One of two mirrored fingers that carry a glass sheet on a robot's hand. From the wrist axis, y runs forward and x sideways. A holder, ending at y 182, has M8 threads at x 170 and 210, y 92 and 167, and a slot 16.2 x 14.5 mm at x 195 from y 114. The sheet spans y 399 to 1,319, with its underside 5 mm above the finger. Two 18 mm vacuum cups sit at x 195, y 534 and 895, fed from an M5 fitting on the inner edge at y 130; five screwed rest pins share the load. A frame holds each cup by its 1.5 mm flange, with two screws at opposite corners, 9.5 mm from the cup's middle in x and y. A sensing head hangs beside the inner edge at y 468, on a plate screwed on from below at x 174, y 450 and 486, and its fibre's guard is screwed on at x 163, y 199 and 350. Load is 5 kg at y 859. Stay within x 260 and 35 mm below the glass. Droop matters most; 20 a year.

The root moment at the holder is 49 N x 0.68 m = 33 N m from the load and 15 N x 0.43 m = 6.5 N m from the finger's own weight, 40 N m in all. Stress stays below 30 MPa, so stiffness and dead weight decide the shape. I mill it from aluminium 7075-T651, which is T6 plate stretched to relieve its stresses. Most of the metal comes off below, so it is roughed out, unclamped and only then skimmed on both faces, so that it stays flat.

The finger is 1,192 mm long and 8 mm thick, 75 mm wide at the root. A rib of 16 x 14 mm runs underneath from the holder's slot to y 915. It flares by 7 mm near the root, raises the second moment there from 3,200 to about 28,000 mm⁴, and ends 27 mm below the glass. Beyond y 590 the inner edge tapers to a 23 mm tip.

Pockets from below leave a 2.5 mm skin and 4 mm edges. They stop at every screw, so threads find full thickness.

The rib is also the air duct: a 5 mm channel in it, closed by a bonded strip, joins the fitting to both cups, with no tube under the glass.

The model, in build123d:

```python
"""Right finger, as seen from its tip. The wrist axis is at x 0, y 0; forward is -y here, and z 0 is the plate's underside, 13 mm below the glass."""

import math
from build123d import *

PITCH = {3: 0.5, 4: 0.7, 5: 0.8, 6: 1, 8: 1.25, 10: 1.5, 16: 2}
TAP_DRILL = {3: 2.5, 4: 3.3, 5: 4.2, 6: 5, 8: 6.8, 10: 8.5, 16: 14}
CLEARANCE = {3: 3.4, 4: 4.5, 5: 5.5, 6: 6.6, 8: 9, 10: 11}
DRILL_POINT = 140
THIN_SHEET = 1
FINGER_X = 190
FINGER_W = 75
FINGER_T = 8
FINGER_ROOT, FINGER_KNEE, FINGER_TIP, TIP_W = -66, -590, -1258, 23
FINGER_INNER = FINGER_X - FINGER_W / 2
FINGER_OUTER = FINGER_X + FINGER_W / 2
SCREW_ROWS = (-92, -167)
FINGER_SCREWS = [(FINGER_X + x, y) for x in (-20, 20) for y in SCREW_ROWS]
PAD_X = 195
PAD_ROWS = (-534, -895)
CUP_D = 18
CUP_FLANGE = 1.5
CUP_SQUEEZE = 0.3
PAD_SCREWS = [(9.5, 9.5), (-9.5, -9.5)]
RIB_W, RIB_H, RIB_Y, CHANNEL_Y, CHANNEL_W, STRIP_W = 16, 14, (-115, -915), (-127, -900), 5, 11  # under each finger
RIB_FLARE = (7, -186, -236)  # the rib widens outward ahead of the holder, and tapers from there
FINGER_SKIN, FINGER_EDGE, TIP_SPINE = 2.5, 4, 212  # pockets each side of the rib and ahead of it, between the screws
INNER_POCKETS, OUTER_POCKETS, TIP_POCKET = [(-208, -341), (-359, -418), (-494, -533), (-552, -800)], [(-240, -471), (-489, -721), (-739, -875)], (-925, -1075)
FEED_Y = -130
REST_PINS = [(167, -426), (217.5, -480), (217.5, -730), (217.5, -1086), (217.5, -1246)]
GUARD_Y = -274.5
GUARD_SCREWS = [(163, GUARD_Y + y) for y in (-75.5, 75.5)]
HEAD_AT = (143, -468)
HEAD_PLATE_SCREWS = [(174, HEAD_AT[1] + y) for y in (-18, 18)]


def outline(points, radius=0):
    """A polygon with rounded corners; a third number gives a corner its own radius."""
    with BuildSketch() as plan:
        Polygon(*[p[:2] for p in points], align=None)
        for p in points:
            if r := p[2] if len(p) > 2 else radius:
                fillet(plan.vertices().sort_by_distance((*p[:2], 0))[0], r)
    return plan.sketch


def oblong(xs, ys, radius=0):
    return outline([(xs[0], ys[0]), (xs[1], ys[0]), (xs[1], ys[1]), (xs[0], ys[1])], radius)


def pad(sketch, start, end, plane=Plane.XY, mode=Mode.ADD):
    extrude(plane.offset(start) * sketch, amount=end - start, dir=plane.z_dir, mode=mode)


def pocket(sketch, start, end, plane=Plane.XY):
    pad(sketch, start, end, plane, Mode.SUBTRACT)


def above(z, points=((0, 0),)):
    return [Pos(x, y, z) for x, y in points]


def below(z, points=((0, 0),)):
    return [Pos(x, y, z) * Rot(180, 0, 0) for x, y in points]


def facing_x(x, way, points):
    return [Pos(x, y, z) * Rot(0, 90 * way, 0) for y, z in points]


def shifted(points, by):
    return [(x + by[0], y + by[1]) for x, y in points]


def sink(spots, *section):
    """A round hole through (radius, depth) corners at each spot."""
    corners = [(0, 0, 0)] + [(r, 0, -depth) for r, depth in section]
    tool = Solid.revolve(Face(Wire.make_polygon(corners)), 360, Axis.Z)
    with Locations(*spots):
        add(tool, mode=Mode.SUBTRACT)


def point(diameter, depth):
    return (diameter / 2, depth), (0, depth + diameter / 2 / math.tan(math.radians(DRILL_POINT / 2)))


def drill(spots, diameter, depth):
    sink(spots, (diameter / 2, 0), (diameter / 2, depth), (0, depth))


def tap(spots, size, depth):
    """A blind thread, drilled two pitches deeper."""
    sink(spots, (size / 2, 0), (size / 2, depth), (TAP_DRILL[size] / 2, depth), *point(TAP_DRILL[size], depth + 2 * PITCH[size]))


def tap_through(spots, size, depth):
    drill(spots, size, depth)


def clear(spots, size, depth):
    drill(spots, CLEARANCE[size], depth)


def strip_plan(play=0):
    return oblong((PAD_X - STRIP_W / 2 + play, PAD_X + STRIP_W / 2 - play), (CHANNEL_Y[1] - 4 + play, CHANNEL_Y[0] + 4 - play), 3)


pads, (inner, outer), flare = [(PAD_X, y) for y in PAD_ROWS], (PAD_X - RIB_W / 2, PAD_X + RIB_W / 2), RIB_FLARE[0]
edge = lambda y: FINGER_INNER + FINGER_EDGE + (FINGER_W - TIP_W) * max(0, (y - FINGER_KNEE) / (FINGER_TIP - FINGER_KNEE))
rib = lambda y: outer + flare * (y - RIB_Y[1]) / (RIB_FLARE[2] - RIB_Y[1])
bays = [(edge, inner, span) for span in INNER_POCKETS] + [(rib, FINGER_OUTER - FINGER_EDGE, span) for span in OUTER_POCKETS] + [(edge, TIP_SPINE, TIP_POCKET)]
with BuildPart() as part:
    pad(outline([(FINGER_INNER, FINGER_ROOT, 2), (FINGER_INNER, FINGER_KNEE), (FINGER_OUTER - TIP_W, FINGER_TIP, 8),
                 (FINGER_OUTER, FINGER_TIP, 8), (FINGER_OUTER, FINGER_ROOT, 2)]), 0, FINGER_T)
    pad(outline([(inner, RIB_Y[0]), (inner, RIB_Y[1]), (outer, RIB_Y[1]), (outer + flare, RIB_FLARE[2], 20), (outer, RIB_FLARE[1], 20), (outer, RIB_Y[0])], 6.5), -RIB_H, 0)
    for left, right, (back, ahead) in bays:
        pocket(outline([(left(back), back), (left(ahead), ahead), (right, ahead), (right, back)], 6.5), 0, FINGER_T - FINGER_SKIN)
    pocket(strip_plan(), -RIB_H, THIN_SHEET - RIB_H)
    pocket(oblong((PAD_X - CHANNEL_W / 2, PAD_X + CHANNEL_W / 2), CHANNEL_Y[::-1], 2.2), -RIB_H, 4.5 - RIB_H)  # vacuum channel
    clear(above(FINGER_T, FINGER_SCREWS), 8, FINGER_T)
    drill(above(FINGER_T, pads), 3.4, FINGER_T + RIB_H)
    drill(above(FINGER_T, pads), CUP_D + 3, CUP_FLANGE - CUP_SQUEEZE)
    tap(above(FINGER_T, [p for at in pads for p in shifted(PAD_SCREWS, at)] + REST_PINS) + below(0, HEAD_PLATE_SCREWS), 3, 5.2)
    tap_through(above(FINGER_T, GUARD_SCREWS), 4, FINGER_T)
    sink(below(-RIB_H, [(PAD_X, FEED_Y)]), (2.1, 0), *point(4.2, RIB_H + FINGER_T / 2 + 2.2))
    sink(facing_x(FINGER_INNER, -1, [(FEED_Y, FINGER_T / 2)]), (2.5, 0), (2.5, 6), (TAP_DRILL[5] / 2, 6), *point(TAP_DRILL[5], PAD_X - FINGER_INNER - 1))

result = part.part
```
